Between a servo motor's aluminium rear bracket and its plastic encoder cover, this part keeps splashing coolant and oil out, to IP65. From the shaft's axis, the bracket's flat face surrounds a boss 50.8 mm across; the cover's rim is a 59.4 mm square whose corners are recessed by 10.6 mm with a 6.5 mm radius, and beside each recess a channel for another screw's head leaves it 22.4 mm from the axis, starting 12.5 mm from the middle. Four M3 screws at (16.2, 26.5) mm and its quarter turns pull the cover down with about 330 N each, until collars 4.6 mm across and 0.8 mm high meet the bracket; the yearly need is 60,000.

The collars fix the gap at 0.8 mm, so I make the sheet 1 mm thick and it is squeezed by a fifth, however hard the screws are turned. NBR stands the oil.

Along the sides the outline lies 0.05 mm inside the cover's rim, and it leaves the other screws' channels open. The hole in the middle is 50.9 mm and drops over the boss, which places the gasket during assembly. Four 4.6 mm holes fit round the collars.

Those holes leave webs of only 0.85 mm to the outer edge and 0.55 mm to the corner recess. A cutting die would tear or distort them, so the part is pressed and cured in a mould. The seal doesn't depend on these webs: between the boss and the channels a continuous band remains, 1.7 mm wide at its narrowest. The cover's rim is 1.4 mm wide there, and squeezes that much of it.

The model, in CadQuery:

```python
"""Cover gasket. Drawn as moulded; the cover's screws squeeze it to 0.8 mm."""

import math
import cadquery as cq

RECESS, RECESS_R = 10.6, 6.5  # corner recesses that clear the mounting bolts
CHANNEL, CHANNEL_DEEP, CHANNEL_R = 12.7, 7.1, 3.4  # screw channels: wall from the middle, depth, root
EDGE_R = 0.6
TIE_AT = (26.5, 16.2)
COVER_SCREW_AT = TIE_AT[::-1]
BOSS_D = 50.8
GASKET_T = 1
STOP_D = 4.6  # collars under the cover's feet set the gap of 0.8, at 0.2 N m on each screw
COVER_HALF = 29.7


def pinwheel(x, y):
    return [(x, y), (-y, x), (-x, -y), (y, -x)]


def cutouts(x, y, radius):
    """Four rounded blocks whose inner corners lie at x, y and its turns."""
    big = 30
    return (
        cq.Workplane("XY")
        .pushPoints(pinwheel(x + big / 2, y + big / 2))
        .rect(big, big)
        .extrude(GASKET_T)
        .edges("|Z")
        .fillet(radius)
    )


def outline(half):
    """The motor's square with its recessed corners, with channels for the tie screws."""
    at, floor = half - RECESS, half - CHANNEL_DEEP
    body = (
        cq.Workplane("XY")
        .rect(2 * half, 2 * half)
        .extrude(GASKET_T)
        .cut(cutouts(at, at, RECESS_R))
        .cut(cutouts(floor, CHANNEL, CHANNEL_R))
    )
    return body.newObject(corners(body, half, at, floor)).fillet(EDGE_R)


def corners(body, half, at, floor):
    """The upright edges at which an outline changes its direction."""
    middle = at + RECESS_R
    meet = middle - math.sqrt(RECESS_R**2 - (middle - floor) ** 2)  # channel floor runs into the recess's round
    points = pinwheel(half, CHANNEL) + pinwheel(floor, meet) + pinwheel(at, half)
    return [
        body.edges(cq.selectors.NearestToPointSelector((x, y, GASKET_T / 2))).val()
        for x, y in points
    ]


gasket = (
    outline(COVER_HALF - 0.05)
    .faces(">Z")
    .workplane(origin=(0, 0, 0))
    .hole(BOSS_D + 0.1)
    .pushPoints(pinwheel(*COVER_SCREW_AT))
    .hole(STOP_D)
)

result = gasket
```
